A two-stage belt drive in a robot arm needs the large pulley of its first stage. Take heights from the top face of the spindle's upper bearing.

The spindle is 12.01 mm and ends at 10, with a 4 x 4 x 8 key centred at 4.5. The bearing's inner ring is 15.8 across. Its fixed housing is 42 across and reaches up to 0. On it, 15 mm to each side of the axis, stand two M3 button screws with 9 mm washers, up to 2.5. They have to be fitted with the pulley already on the spindle.

The belt is 3GT, 9 wide, running from −4 to 5, from an 18-tooth flanged pulley. The stage reduces 10:3. Peak torque is 2.8 N m, and it reverses at every move, so no play on the spindle. Another pulley turns below −7, and a belt crosses above 13. Build rate: 1,200 robots a year, one in each.

18 x 10/3 gives 60 teeth. The belt's middle is only 0.5 mm above the bearing's face, so the pulley is hollow below and its rim hangs down round the housing. The hollow is 44 across, 1 mm clear of the housing all round. The pull then acts just 3.5 mm from the middle of the bearing, which spares it a long overhang.

The bore is 11.98, 0.03 tight on the spindle. The pulley is shrunk on, so reversing finds no play, and the key backs up the grip. A narrow nose, 15.5 across, rests on the bearing's inner ring only.

The web starts at 3.5, 1 mm over the screw heads, and is 6.5 thick. Two 10 mm windows let the 9 mm washers and their screws through. Turned from toothed 7075 bar, then broached for the key and anodised.

The part in build123d (millimetres):

```python
"""Middle pulley. Shrunk and keyed on the spindle. The screws that retain the upper bearing go in through its two windows.

The top face of that bearing, from which the brief takes its heights, lies at z = 252 here."""

import functools
import math
from types import SimpleNamespace as Sizes
from build123d import *

def both_sides(*points):
    return [(x, side * y) for x, y in points for side in (1, -1)]


BELT_PITCH = 3
CORD_DEPTH = 0.38
GROOVE = Sizes(bottom=0.85, flank=1.52, offset=0.61, tip=0.25, play=0.02)  # radii of the 3GT tooth, 1.14 high; the groove has this play a side
U1_BELT = Sizes(length=243, width=9, z=248, small=18, large=60)
U2_BELT = Sizes(length=258, width=15, z=229, small=20, large=72)  # bears 300 N, on seven teeth of the pinion


def pitch_r(teeth):
    return teeth * BELT_PITCH / math.pi / 2


def tip_r(teeth):
    return pitch_r(teeth) - CORD_DEPTH


BEARING = Sizes(bore=12, outer=24, width=6, inner=15.8, shoulder=15.5)  # 6901
JOURNAL = BEARING.bore + 0.01
MIDDLE_BORE = BEARING.bore - 0.02
PINION_FLANGE = Sizes(d=22, t=1, boss=0.5, bore=JOURNAL + 0.04)
PINION_Z = (U2_BELT.z - 0.5, U2_BELT.z + U2_BELT.width + 0.5)
BEARING_Z = (PINION_Z[0] - PINION_FLANGE.t - PINION_FLANGE.boss - BEARING.width, PINION_Z[1] + PINION_FLANGE.t + PINION_FLANGE.boss)
SPINDLE_TOP_Z = 262
SPINDLE_KEY = (4, 8)
HUB_KEYWAY = 1.8
CARTRIDGE = Sizes(boss=28, low=218.5, tower=42, window=1.5, bay=36, bay_z=229.5, back=40, half=29, foot=236, top=BEARING_Z[1] + BEARING.width)
RETAINER_SCREWS = both_sides((0, 15))


def lathe_shape(profile):
    return Solid.revolve(Face(Wire.make_polygon([(r, 0, z) for r, z in profile])), 360, Axis.Z)


def turned(profile, points=((0, 0),), mode=Mode.ADD, on=Plane.XY):
    """A profile of (radius, height) revolved about each point."""
    with Locations(*[on.location * Pos(x, y) for x, y in points]):
        add(lathe_shape(profile), mode=mode)


def holes(points, d, z0, z1, on=Plane.XY):
    turned([(0, z0), (d / 2, z0), (d / 2, z1), (0, z1)], points, Mode.SUBTRACT, on)


def block(x, y, z, mode=Mode.ADD):
    add(Solid.make_box(x[1] - x[0], y[1] - y[0], z[1] - z[0], Plane((x[0], y[0], z[0]))), mode=mode)


@functools.cache
def pulley_section(teeth):
    """Across a pulley with the 3GT groove: a round bottom, two flanks and two rounded tips, all tangent. A groove lies on +x."""
    rim, flank, bottom = tip_r(teeth), GROOVE.flank + GROOVE.play, GROOVE.bottom + GROOVE.play
    flank_centre = Vector(rim, -GROOVE.offset)
    bottom_centre = Vector(rim - math.sqrt((flank - bottom) ** 2 - GROOVE.offset ** 2), 0)
    a, b, c = rim - GROOVE.tip, flank_centre.length, flank + GROOVE.tip
    tip_centre = (flank_centre * (a / b)).rotate(Axis.Z, math.degrees(math.acos((a * a + b * b - c * c) / (2 * a * b))))
    low, high = (flank_centre + (centre - flank_centre).normalized() * flank for centre in (bottom_centre, tip_centre))
    land, other = tip_centre * (rim / a), lambda p: Vector(p.X, -p.Y)
    arcs = [(other(land), other(high), other(tip_centre)), (other(high), other(low), other(flank_centre)), (other(low), low, bottom_centre),
            (low, high, flank_centre), (high, land, tip_centre), (land, other(land).rotate(Axis.Z, 360 / teeth), Vector())]
    pitch = [Edge.make_three_point_arc(p, centre + ((p + q) / 2 - centre).normalized() * (p - centre).length, q) for p, q, centre in arcs]
    return Face(Wire([arc.rotate(Axis.Z, 360 * k / teeth) for k in range(teeth) for arc in pitch]))


def toothed(teeth, profile):
    """A pulley turned from toothed bar; where its profile passes outside the teeth, they stay."""
    low, high = min(z for _, z in profile), max(z for _, z in profile)
    extrude(pulley_section(teeth).moved(Pos(0, 0, low - 1)), amount=high - low + 2, dir=(0, 0, 1))
    turned(profile, mode=Mode.INTERSECT)


def past_teeth(teeth):
    return tip_r(teeth) + 0.5


def bored(outside, bore, low, high):
    """A profile closed through its bore, with a lead-in at each end."""
    return [(bore / 2 + 0.3, low), *outside, (bore / 2 + 0.3, high), (bore / 2, high - 0.3), (bore / 2, low + 0.3)]


MIDDLE = Sizes(hub=19, cup=44, web=CARTRIDGE.top + 3.5, rim=(U1_BELT.z - 1.5, U1_BELT.z + U1_BELT.width + 1.5), window=10)
KEYWAY_TO = BEARING.bore / 2 + HUB_KEYWAY


def middle_pulley_profile():
    """Hollow below, where it reaches down over the bearing cartridge."""
    rim, face, cup = past_teeth(U1_BELT.large), CARTRIDGE.top, MIDDLE.cup / 2
    return [(BEARING.shoulder / 2, face), (BEARING.shoulder / 2, face + 0.5), (MIDDLE.hub / 2, face + 0.5), (MIDDLE.hub / 2, MIDDLE.web), (cup, MIDDLE.web), (cup, MIDDLE.rim[0]),
            (rim, MIDDLE.rim[0]), (rim, MIDDLE.rim[1]), (cup, MIDDLE.rim[1]), (cup, SPINDLE_TOP_Z)]


with BuildPart() as pulley:
    toothed(U1_BELT.large, bored(middle_pulley_profile(), MIDDLE_BORE, CARTRIDGE.top, SPINDLE_TOP_Z))
    block((0, KEYWAY_TO), (-SPINDLE_KEY[0] / 2, SPINDLE_KEY[0] / 2), (CARTRIDGE.top, SPINDLE_TOP_Z), Mode.SUBTRACT)
    holes(RETAINER_SCREWS, MIDDLE.window, MIDDLE.web, SPINDLE_TOP_Z)

result = pulley.part
```
